A scissor lift's arm ends in a track roller that stands beside the arm. Design the pin that carries the roller. Distances start at the arm's free side face and run toward the roller.

1. The arm has a bronze bush for a 50 mm pin, from 0 to 60 mm.
2. The roller's bush is also for 50 mm and lies between 60.2 and 102.2 mm. The roller's own middle is at 82.7 mm.
3. The track loads the roller with up to 19 kN, up or down, while it rolls 174 mm at each lift. For work under the raised table a bolt is shot behind each lower roller, and bears on it at 86 mm. The roller then stands still under 60 kN if 5 t lie on the table, and under 7 kN if the table is empty.
4. An inductive switch has its face at 115 mm and must see the pin's end from about 4 mm.
5. Both bushes need grease from the arm's free side.
6. The roller must come off for service.

We build 96 of these a year. The place is dusty.

The roller hangs beside its arm, so the pin works as a cantilever. At the arm's face it bends with 19 kN × 22.7 mm = 430 N m, only 35 MPa at 50 mm. The arm's bush is the harder case: the load tilts the pin in it, and the pressure at the bush's edge reaches 6.3 + 33.4 = 40 MPa.

The bolt asks for more. With 5 t on the table the pin bends with 60 kN × 26 mm = 1560 N m, or 127 MPa, which 42CrMo4 bears easily. But the edge of the arm's bush gets 20 + 112 = 132 MPa, and phosphor bronze bears only about 120 MPa at rest. The edge would yield, though the pin stays captive in the arm, and the table would have to be emptied before the bolts are shot. So I ask the designer of the arm's bush to make it of aluminium bronze CuAl10Fe5Ni5, at the same size. That yields only at about 250 MPa, so the bolts may also be shot under a laden table. Under an empty one each roller carries 7 kN, well below the 19 kN of a lift.

I turn the pin from 42CrMo4, then induction harden and grind it against wear. Aluminium bronze needs such a hard face to run on.

A head of 62 mm rests on the arm. The grip is 102.5 mm, which leaves the roller 0.3 mm of play before a DIN 471 circlip. Clear of its track and with the circlip off, the roller slides free.

The tail runs 8.5 mm past the grip and ends at 111 mm, which gives the switch its 4 mm.

From an M10 × 1 nipple thread in the head a 9 mm bore feeds two 4 mm cross holes, at 45 mm for the arm and 72 mm for the roller.

CAD program (build123d, mm):

```python
"""End pin."""

from build123d import *

Z = Vector(0, 0, 1)
LUG_T = 20
ARM_TUBE = (180, 60, 10, 15)  # depth, width, wall, corner radius
ARM_W = ARM_TUBE[1]
INNER_Y, OUTER_Y = 225, 310  # 25 between the arms spares a finger
PIN_D = 50
CENTRE_PIN_D = 60
PIN_HEAD = 6
LUG_PLAY = 1
FORK = ARM_W / 2 + LUG_PLAY + LUG_T / 2  # from the middle of an arm or an eye to the middle of each lug
FORK_W = 2 * FORK + LUG_T
PIN_GRIP = FORK_W + 0.5
CENTRE_GRIP = OUTER_Y - INNER_Y + ARM_W + 0.5
PIN_TAIL, CENTRE_TAIL = 8.5, 7  # beyond the grip; the tail of a roller's pin is the target of the limit switches
CLIPS = {50: (47, 2, 2.15), 60: (57, 2, 2.15)}  # DIN 471: groove diameter, ring, groove width
KEEPER = (66, 25, 6)
KEEPER_SLOT = 5
KEEPER_PLAY = 0.5
PIN_BACK, PIN_SPARE = 12, 4  # only for a fork pin, which has no head: how far it stands out at each end


def area(x0, x1, y0, y1, radius=0, mode=Mode.ADD):
    with Locations(((x0 + x1) / 2, (y0 + y1) / 2)):
        if radius:
            RectangleRounded(abs(x1 - x0), abs(y1 - y0), radius, mode=mode)
        else:
            Rectangle(abs(x1 - x0), abs(y1 - y0), mode=mode)


def turned(*profile, mode=Mode.ADD):
    """Revolves corners (radius, z) about z."""
    with BuildSketch(Plane.XZ, mode=Mode.PRIVATE) as section:
        with BuildLine():
            Polyline(*profile, close=True)
        make_face()
    revolve(section.sketch, Axis.Z, mode=mode)


def block(x0, x1, y0, y1, z0, z1, radius=0, mode=Mode.ADD):
    with BuildSketch(Plane.XY.offset(z0), mode=Mode.PRIVATE) as plan:
        area(x0, x1, y0, y1, radius)
    extrude(plan.sketch, z1 - z0, mode=mode)


def rounds(diameter, z0, z1, spots=((0, 0),), plane=Plane.XY, mode=Mode.ADD):
    with BuildSketch(plane.offset(z0), mode=Mode.PRIVATE) as plan:
        with Locations(*spots):
            Circle(diameter / 2)
    extrude(plan.sketch, z1 - z0, mode=mode)


def bores(diameter, z0, z1, spots=((0, 0),), plane=Plane.XY):
    rounds(diameter, z0, z1, spots, plane, Mode.SUBTRACT)


def drilled(diameter, depth, at, way, pitch=0):
    """A blind hole with its drill's point; with a pitch it is tapped to that depth, and drilled three pitches deeper."""
    core, floor = (diameter - pitch) / 2, depth + 3 * pitch
    steps = [(diameter / 2, depth), (core, depth)] if pitch else []
    with BuildPart(mode=Mode.PRIVATE) as tool:
        turned((0, 0), (diameter / 2, 0), *steps, (core, floor), (0, floor + 0.6 * core))
    add(Plane(at, z_dir=way).location * tool.part, mode=Mode.SUBTRACT)


def pin(diameter, head_d, grip, tail):
    """Corners of a headed pin along +z, 0.04 under size, with a DIN 471 groove behind the grip."""
    r, (groove, _, width) = diameter / 2 - 0.02, CLIPS[diameter]
    return [(head_d / 2 - 1, -PIN_HEAD), (head_d / 2, 1 - PIN_HEAD), (head_d / 2, 0), (r, 0), (r, grip), (groove / 2, grip),
            (groove / 2, grip + width), (r, grip + width), (r, grip + tail - 1), (r - 1, grip + tail)]


def plain_pin(diameter, start, end):
    """Corners of a pin without a head, with a lead-in at both ends."""
    r = diameter / 2
    return [(r - 1, start), (r, start + 1), (r, end - 1), (r - 1, end)]


PINS = {"End pin": pin(PIN_D, 62, PIN_GRIP, PIN_TAIL), "Centre pin": pin(CENTRE_PIN_D, 76, CENTRE_GRIP, CENTRE_TAIL)}
KEPT = {"Fork pin": (PIN_D, FORK_W)}
PINS |= {name: plain_pin(diameter - 0.04, -PIN_BACK, width + PIN_SPARE) for name, (diameter, width) in KEPT.items()}
GREASE_D, GREASE_WAYS = 4, {"Pillar": (86,), "Fork pin": (FORK_W / 2,), "End pin": (45, 72), "Centre pin": (30, 82)}  # from under the head or the keeper, or from a pillar's top
name = "End pin"

back = PINS[name][0][1]
with BuildPart() as part:
    turned((0, back), *PINS[name], (0, PINS[name][-1][1]))
    drilled(10, 10, (0, 0, back), Z, 1)
    drilled(9, GREASE_WAYS[name][-1] - back, (0, 0, back), Z)
    bores(GREASE_D, 0, CENTRE_PIN_D, [(0, z) for z in GREASE_WAYS[name]], Plane.YZ)
    if name in KEPT:
        diameter = KEPT[name][0]
        block(diameter / 2 - KEEPER_SLOT, diameter, -diameter, diameter, -KEEPER[2] - KEEPER_PLAY / 2, KEEPER_PLAY / 2, mode=Mode.SUBTRACT)

result = part.part
```
